A wheel of a skid-steered vehicle is driven through this shaft, which sees 540 N m at peak, a chain pull of 6 kN, and at the tyre's tread, 290 mm below the axis, 1.2 kN upward with 0.96 kN sideways. Measured outward from the inner bearing's inner face, it carries a keyless locking assembly (bore 32, from -41 to -13 mm), a nut M35 x 1.5 (-11 to 0), ball bearings 35 x 62 x 14 at 0 and 152 mm with a spacer between their inner rings, a 42 mm shaft seal at 172 to 180 mm, a grass shield that two set screws hold on the same 42 mm seat, up to 195 mm, and a hub with a 1:10 cone that is 36 mm wide at 218 mm and 56 mm long, has a key 10 x 8 x 45, and is held by an M20 nut over an 8 mm washer. The tyre's middle lies at 237 mm and the chain at -41 mm or, on half of them, -12 mm; mud and water reach the seal, and 800 are needed a year.

Bending is worst beside the outer bearing: 1.2 kN x 78 mm and 0.96 kN x 290 mm add up to 370 N m. At the 32 mm waist that is about 115 MPa, with 84 MPa of shear from 540 N m. Heat-treated 42CrMo4 carries this with a wide margin, so I turn the shaft from it, 352 mm long.

Diameters grow from the inner end to a 42 mm shoulder, so bearings, spacer and nut all go on from that end. The nut clamps both inner rings against the shoulder. The shoulder's corner lies close to where bending is worst: 1.2 kN x 71 mm and 0.96 kN x 290 mm make 86 MPa in the 35 mm seat, and a sharp corner could start a fatigue crack there. So it has a radius of 0.8 mm, which keeps the peak to about 2.2 times that, 190 MPa, and which the bearing's 1 mm corner clears. Between the two bearing seats, which are only 14 and 15 mm long, the waist lets the outer bearing slide freely. The shoulder's own surface is the seal's seat, induction hardened and ground against grit.

The sprocket's seat is plain, 31.98 mm, because the locking assembly needs no keyway. Outside, the 1:10 cone ends 3 mm short of the hub's face, so the nut can always draw the hub tight.

CAD program (OpenSCAD, mm):

```openscad
// Axle shaft.
// A nut M35 x 1.5 clamps both inner rings and their spacer against its shoulder; the sprocket has a plain seat of its own, and its load doesn't work at the nut.
// z runs outward from the shaft's inner end, so the inner bearing's inner face lies at z = 42; in the X sizes below, that face is at 248.

$fn = 96;
eps = 0.01;

JOURNAL_D = 35;
BEARING_L = 14;
BEARING_X = [248, 400];
JOURNAL_FIT = 0.01;
SHAFT_NUT = [52, 11];
SHAFT_PITCH = 1.5;
SHAFT_RELIEF = [32.7, 3];
WAIST_D = 32;
SEAL_SEAT_D = 42;
NUT_THREAD = 20;
SLIP = 0.02;
SHOULDER_X = BEARING_X[1] + BEARING_L;
SHOULDER_R = 0.8;  // in the corner behind the outer bearing, whose own corner of 1 clears it
SEAL_SEAT_END = 444;
// where the hub's cone starts, its diameter at the hub's back, and its slope
TAPER_X = 450;
TAPER_D = 36;
TAPER = 1 / 10;
HUB_X = 466;
HUB_L = 56;
RELIEF_L = 5;
RELIEF_D = 16.4;
SHAFT_END = 558;
HUB_DRAW = 3;
THREAD_X = HUB_X + HUB_L - HUB_DRAW;
HUB_KEY = [10, 8, 45, 5];  // width, height, length, depth in the shaft
LOCK_BORE = 32;
LOCK_X = 207;
SHAFT_X = LOCK_X - 1;

function taper_d(x) = TAPER_D - TAPER * (x - HUB_X);

SPROCKET_SEAT = LOCK_BORE - SLIP;
BEARING_SEAT = JOURNAL_D + JOURNAL_FIT;
WAIST_X = [BEARING_X[0] + BEARING_L + 1, BEARING_X[1] - 1];
SHAFT_THREAD_X = [BEARING_X[0] - SHAFT_NUT[1] - SHAFT_PITCH, BEARING_X[0] + 1 - SHAFT_RELIEF[1]];
JOURNAL_X = SHAFT_THREAD_X[1] + SHAFT_RELIEF[1];

// The half section, as [radius, x]
SHAFT_LINE = [
    [0, SHAFT_X],
    [SPROCKET_SEAT / 2 - 1, SHAFT_X],
    [SPROCKET_SEAT / 2, SHAFT_X + 1],
    [SPROCKET_SEAT / 2, SHAFT_THREAD_X[0]],
    [JOURNAL_D / 2, SHAFT_THREAD_X[0] + SHAFT_PITCH],
    [JOURNAL_D / 2, SHAFT_THREAD_X[1]],
    [SHAFT_RELIEF[0] / 2, SHAFT_THREAD_X[1]],
    [SHAFT_RELIEF[0] / 2, JOURNAL_X],
    [BEARING_SEAT / 2, JOURNAL_X],
    [BEARING_SEAT / 2, WAIST_X[0]],
    [WAIST_D / 2, WAIST_X[0] + 4],
    [WAIST_D / 2, WAIST_X[1] - 4],
    [BEARING_SEAT / 2, WAIST_X[1]],
    // fillet at the shoulder
    for (a = [180 : -9 : 90])
        [BEARING_SEAT / 2 + SHOULDER_R * (1 + cos(a)), SHOULDER_X - SHOULDER_R * (1 - sin(a))],
    [SEAL_SEAT_D / 2, SHOULDER_X],
    [SEAL_SEAT_D / 2, SEAL_SEAT_END],
    [taper_d(TAPER_X) / 2, TAPER_X],
    [taper_d(THREAD_X - 1) / 2, THREAD_X - 1],
    [taper_d(THREAD_X) / 2 - 1, THREAD_X],
    [RELIEF_D / 2, THREAD_X],
    [RELIEF_D / 2, THREAD_X + RELIEF_L],
    [NUT_THREAD / 2, THREAD_X + RELIEF_L],
    [NUT_THREAD / 2, SHAFT_END - 2],
    [NUT_THREAD / 2 - 2, SHAFT_END],
    [0, SHAFT_END]
];
HUB_KEY_X = HUB_X + 26;
HUB_SEAT_D = taper_d(HUB_KEY_X);

// A slot along y, centred on the origin
module slot(length, width) {
    hull()
        for (s = [-1, 1])
            translate([0, s * (length - width) / 2])
                circle(d = width);
}

module axle_shaft() {
    difference() {
        rotate_extrude()
            translate([0, -SHAFT_X])
                polygon(SHAFT_LINE);

        // keyway of the hub
        translate([HUB_SEAT_D / 2 - HUB_KEY[3], 0, HUB_KEY_X - SHAFT_X])
            rotate([90, 0, 90])
                linear_extrude(HUB_KEY[1] + eps)
                    slot(HUB_KEY[2], HUB_KEY[0]);
    }
}

axle_shaft();
```
